Between a drone's battery and its plywood tray goes a layer that stops the pack from sliding and keeps vibration off its case. The pack is 193 x 77 mm, weighs 2 kg, and presses down with 59 N at 3 g. Two straps, 20 mm wide, run up its long sides, with their inner faces 38.5 mm from the middle. The tray has a window, 66 x 52 mm, under the middle of the pack, and up to 4 mm of height is free. We use 120 a year, in dry conditions up to 40 °C.

Softness and grip matter here, strength hardly does. Around the tray's window about 9,100 mm² of pad is supported, so 59 N presses with only 6.5 kPa. A sheet of 2 mm foam, bonded to the tray, bears that without going flat.

It measures 185 x 68 mm. That is 4 mm short of the pack at each end and 4.5 mm at each side, so the pack covers it completely and the straps don't catch its edge when they are threaded. The corners have a 6 mm radius, since sharp foam corners peel first.

The outline is cut by laser from sheet, which needs no tool for 120 a year. The pad runs unbroken over the tray's window.

CAD program (FreeCAD, mm):

```python
"""Battery pad."""

import FreeCAD as App
import Part
from FreeCAD import Vector

BATTERY = (193, 77, 66)
PAD_T = 2

length = BATTERY[0] - 2 * 4
width = 68
radius = 6

board = Part.makeBox(length, width, PAD_T, Vector(-length / 2, -width / 2, -PAD_T / 2))

# round the four upright corners
corners = [e for e in board.Edges if e.BoundBox.ZLength > PAD_T / 2]
board = board.makeFillet(radius, corners)

result = board
Part.show(result)
```
